The front of a tracked pool cleaner needs a finished face over its brush, between the tracks and below the lifting handle.

Datum: x from the centre plane, y rearward from midway between the axles, z from the floor; mm.

- It fixes to the chassis's upright front face at y -187, which has 4 mm holes at x -85, 0 and 85, z 115, reached from behind.
- The chassis has a rounded lip below: its front is at y -200.5, from z 87 to 94, and then slopes back to y -187, z 107.
- The brush below reaches up to z 86.
- The handle's legs end above it, along a line from x 103.5, z 132 to x 147, z 149.5 on each side. Between them it hides the edge of a finger recess with its floor at z 128.3.
- The tracks start at x 150 and reach y -215; they must touch a wall first.
- No screws in sight. Sun and chlorine; 40,000 a year.

Seen by every buyer and lit by the sun all summer, this piece is ASA, coloured through and injection moulded.

It is a shell 2.8 mm thick. At the shallow field in the middle of its front, its back is raised by 1 mm to keep that thickness. Its front bows gently, with a radius of 1,100 mm, and reaches y -207, so the tracks meet a wall 8 mm earlier. In the middle it runs from z 94, clear of the brush, to z 128.5 at the back: a top edge at z 128 would leave the top 0.3 mm of the recess's edge in sight. At each end a wing rises under the handle's leg and sweeps back beside the track.

Three bosses on the back land on the chassis at y -187 and take screws from behind. The shell's own edge stops 0.5 mm short of that face, so the bosses alone set its position. The lower edge lies just in front of the chassis's slope, which backs it against knocks.

At the foot the bosses' walls are 2.7 mm thick, nearly as much as the shell. With plain feet, the largest ball that fits into the plastic there would be 3.4 mm across, and sink marks would show in front. A groove round each foot, 1.5 mm wide and 0.8 mm deep, and a screw hole cored just as deep leave 2 mm of shell there, and the ball shrinks to 2.9 mm. A groove alone would not do in the field: without the raised back it would leave 1 mm round the middle boss, which would freeze first and starve it.

Front edges are rounded by 1.5 mm. The field ends 6.5 mm below the top edge: if it ran out through the top, it would leave 130 mm of that edge almost square, where fingers reach into the recess. Nothing undercuts along y, so the mould needs no slides.

The part in build123d (millimetres):

```python
"""Fascia."""

import functools
import math
from build123d import *

FASCIA_Y, FASCIA_BOW, FASCIA_WALL, FASCIA_BLEND = -207, 1100, 2.8, 1.5
FASCIA_HALF = [(96.5, 128.6, 10), (147, 148.5), (147, 138), (138, 126.5), (102, 94, 8)]  # its top hides the recess's edge
FASCIA_PLAN = [(96, -230), (122, -202, 60), (143, -193), (152, -182), (152, -160)]  # the wings sweep back
FASCIA_PANEL, FASCIA_FIELD = [(62, 121, 5), (52, 101, 8)], 1  # shallow field in the middle, clear of the rounded top edge, and its depth
FASCIA_GROOVE = (11.4, 0.8)  # round each boss's foot, against sink marks: outside diameter and depth
FASCIA_SCREWS = [(x, 115) for x in (-85, 0, 85)]
DRAFT = 0.6
BAR_Y = -200.5
UPSTAND_Y = -187
BIG, MID, SMALL = 4.2, 3.5, 2.9  # thread-forming screws
PILOT = {BIG: 3.3, MID: 2.8, SMALL: 2.3}
BOSS = {BIG: 9, MID: 7.6, SMALL: 6.4}


def tan(angle):
    return math.tan(math.radians(angle))


def point(axis, u, v, w):
    """(u, v) across the axis and w along it: (y, z) across x, (x, z) across y, (x, y) across z."""
    return Vector({"x": (w, u, v), "y": (u, w, v), "z": (u, v, w)}[axis])


def both(half):
    """A whole outline from its half on +u."""
    return [*half, *((-p[0], *p[1:]) for p in reversed(half))]


def outline(corners, axis="z", at=0.0, grow=0.0):
    """A closed wire through corners (u, v) or (u, v, radius), moved outward by grow."""
    spots = [Vector(c[0], c[1]) for c in corners]
    way = math.copysign(1, sum(a.X * b.Y - a.Y * b.X for a, b in zip(spots, spots[1:] + spots[:1])))
    ends = []
    for k, here in enumerate(spots):
        a, b = (here - spots[k - 1]).normalized(), (spots[(k + 1) % len(spots)] - here).normalized()
        here += Vector(a.Y + b.Y, -a.X - b.X) * (way * grow / (1 + a.dot(b)))
        r = corners[k][2] if len(corners[k]) > 2 else 0
        r = r and max(r + grow * way * math.copysign(1, a.cross(b).Z), 0.3)
        half = math.acos(min(a.dot(b), 1)) / 2
        turn = [here - a * r * math.tan(half), here + (b - a).normalized() * r * (1 / math.cos(half) - 1), here + b * r * math.tan(half)] if r else [here]
        ends.append([point(axis, p.X, p.Y, at) for p in turn])
    edges = []
    for turn, following in zip(ends, ends[1:] + ends[:1]):
        edges += [Edge.make_three_point_arc(*turn)] if len(turn) == 3 else []
        edges.append(Edge.make_line(turn[-1], following[0]))
    return Wire(edges)


def prism(corners, axis, start, end, draft=0.0, grow=0.0):
    """The outline extruded from start to end, narrowing by the draft angle."""
    first = outline(corners, axis, start, grow)
    if not draft:
        return Solid.extrude(Face(first), point(axis, 0, 0, end - start))
    return Solid.make_loft([first, outline(corners, axis, end, grow - abs(end - start) * tan(draft))], ruled=True)


def post(axis, u, v, d, start, end, draft=0.0):
    """A round boss or hole of diameter d at its start, narrowing by the draft angle."""
    base, high = Plane(point(axis, u, v, start), z_dir=point(axis, 0, 0, end - start)), abs(end - start)
    return Solid.make_cone(d / 2, d / 2 - high * tan(draft), high, base) if draft else Solid.make_cylinder(d / 2, high, base)


def pilot(axis, u, v, screw, start, end):
    """The cored hole that a thread-forming screw goes into."""
    return post(axis, u, v, PILOT[screw] + 0.1, start, end, DRAFT)


@functools.cache
def fascia_form(wall):
    with BuildPart() as solid:
        add(post("z", 0, FASCIA_Y + FASCIA_BOW, 2 * (FASCIA_BOW - wall), 80, 160))
        add(prism(both(FASCIA_PLAN), "z", 80, 160, grow=-wall), mode=Mode.INTERSECT)
        add(prism(both(FASCIA_HALF), "y", -170, -210, draft=1.5, grow=0.4 - wall), mode=Mode.INTERSECT)
    return solid.part


def behind_fascia(lift=0.0):
    return prism([(BAR_Y + 0.1, 80), (BAR_Y + 0.1, 94.3), (-187.5, 108.5), (-187.5, 129), (-180.5, 137), (-180.5, 160), (-150, 160), (-150, 80)], "x", -170, 170, grow=lift)


def front_edges(solid):
    """The border of the faces that look forward."""
    edges = [edge for face in solid.faces() if face.normal_at().Y < -0.3 for edge in face.edges()]
    return [edge for edge in edges if sum(edge.is_same(other) for other in edges) == 1]


def field_form(depth, grow=0.0):
    """The shallow field's outline, grown by so much, from before the front to so far behind it."""
    sides = prism(both(FASCIA_PANEL), "y", -200, -210, draft=-20, grow=grow - 2)
    return sides - post("z", 0, FASCIA_Y + FASCIA_BOW, 2 * (FASCIA_BOW - depth), 80, 160)


with BuildPart() as fascia:
    add(fascia_form(0))
    fillet(front_edges(fascia.part), FASCIA_BLEND)
    add([fascia_form(FASCIA_WALL), behind_fascia()], mode=Mode.SUBTRACT)
    add(field_form(FASCIA_WALL + FASCIA_FIELD, FASCIA_WALL) & fascia_form(FASCIA_WALL / 2))  # keeps the shell's thickness behind the field
    add(field_form(FASCIA_FIELD), mode=Mode.SUBTRACT)
    for x, z in FASCIA_SCREWS:
        floor = fascia_form(FASCIA_WALL - FASCIA_GROOVE[1] + FASCIA_FIELD * (x == 0))  # of the groove and the screw's hole; the middle boss stands in the field
        add(post("y", x, z, FASCIA_GROOVE[0], UPSTAND_Y, -208, draft=DRAFT) & floor, mode=Mode.SUBTRACT)
        add(post("y", x, z, BOSS[MID], UPSTAND_Y, -208, draft=-DRAFT) & fascia_form(FASCIA_WALL / 2))
        add(pilot("y", x, z, MID, UPSTAND_Y, -208) & floor, mode=Mode.SUBTRACT)

result = fascia.part
```
